Turning the knob on a cabinet door must turn a cam behind it. Design the shaft that joins them. The datum is the door's outer face.

- It turns 90° in a plastic bore of 14 mm, from 4 mm in front of the face to 24.8 mm behind.
- An O-ring 11 × 2 mm, 8 mm behind the face, gives friction that keeps the latch where it is left.
- The knob starts 4.2 mm in front. Its socket is 14 mm round with flats 10 mm apart, and takes 15 mm of shaft. A 4 mm cross pin, square to the flats, holds it 8 mm from the knob's base.
- The cam is 4 mm thick with an 8 mm square hole, its front face 25 mm behind. It must be clamped without play along the axis and be removable.
- With the cam level, the knob's grip slants at 42°.
- Torque: 5.6 N m, from 150 N at 37 mm.
- 500 a year.

The shaft is mostly round, so it is turned from free-cutting steel, then milled, drilled and zinc plated. It is 48 mm long and 13.8 mm in diameter, which leaves 0.2 mm of play in the bore.

The groove has an 11 mm floor and is 2.7 mm wide. The 2 mm cord has only 1.5 mm between floor and bore, so it is squeezed by a quarter and drags on the bore.

In front, two flats 9.9 mm apart carry the knob's torque over 15 mm. The cross pin then only has to keep the knob on.

At the back, a 7.8 mm square drives the cam. It is 3.8 mm long, shorter than the 4 mm cam, so a screw M5 in the end clamps the cam against the shoulder and not against the square. The thread is 9 mm deep in a 12 mm core hole. The square is turned 42° from the flats, which sets the knob's slant while the cam lies level.

The model, in CadQuery:

```python
"""Latch spindle."""

import cadquery as cq

SIDES = (-1, 1)
CHAMFER = 0.5
PLAY, SLIP = 0.2, 0.1  # clearances in moulded or cut holes, and in reamed, broached or keyed ones
DEPTH = 300
BODY_T = 1
BODY_DEPTH = 276
KNOB_SLANT = 42
ROSE_T = 4
BARREL_BORE = 14
SPINDLE_D, SPINDLE_FLATS, SPINDLE_SQUARE, SPINDLE_IN_KNOB = BARREL_BORE - PLAY, 10, 8, 15
CAM_SCREW, CAM_SCREW_CORE, CAM_THREAD_L, CAM_CORE_L = 5, 4.2, 9, 12
CAM_T = 4
CAM_BACK = DEPTH - BODY_DEPTH + BODY_T  # from the door's outer face to the cam's front face
RING_AT, RING_BORE, RING_CORD, RING_GROOVE, KNOB_PIN_AT = -8, 11, 2, 2.7, 8
CROSS_PIN = 4

SPINDLE_ENDS = (PLAY - CAM_BACK - CAM_T, ROSE_T + PLAY + SPINDLE_IN_KNOB)


def spindle_square(z, height):
    return (
        cq.Workplane("XY", origin=(0, 0, z))
        .rect(SPINDLE_SQUARE - PLAY, SPINDLE_SQUARE - PLAY)
        .extrude(height)
        .edges("|Z")
        .fillet(1)
        .rotate((0, 0, 0), (0, 0, 1), -KNOB_SLANT)
    )


def make_latch_spindle():
    seat, (back, front) = ROSE_T + PLAY, SPINDLE_ENDS
    body = (
        cq.Workplane("XZ")
        .polyline([
            (0, -CAM_BACK),
            (SPINDLE_D / 2, -CAM_BACK),
            (SPINDLE_D / 2, front - CHAMFER),
            (SPINDLE_D / 2 - CHAMFER, front),
            (0, front),
        ])
        .close()
        .revolve(360, (0, 0, 0), (0, 1, 0))
    )
    across = SPINDLE_FLATS - SLIP
    flats = (
        cq.Workplane("XY", origin=(0, 0, seat))
        .pushPoints([(0, s * across) for s in SIDES])
        .rect(2 * across, across)
        .extrude(front - seat)
    )
    # groove for the O-ring
    groove = (
        cq.Workplane("XZ")
        .moveTo(RING_BORE / 2 + RING_CORD, RING_AT)
        .rect(2 * RING_CORD, RING_GROOVE)
        .revolve(360, (0, 0, 0), (0, 1, 0))
    )
    end = cq.Workplane("XY", origin=(0, 0, back))
    thread = end.circle(CAM_SCREW / 2).extrude(CAM_THREAD_L)  # M5
    core = end.circle(CAM_SCREW_CORE / 2).extrude(CAM_CORE_L)
    cross_hole = (
        cq.Workplane("XZ", origin=(0, 0, seat + KNOB_PIN_AT))
        .circle(CROSS_PIN / 2)
        .extrude(SPINDLE_D, both=True)
    )
    return (
        body.cut(flats)
        .union(spindle_square(back, -CAM_BACK - back))
        .cut(groove)
        .cut(thread)
        .cut(core)
        .cut(cross_hole)
    )


result = make_latch_spindle()
```
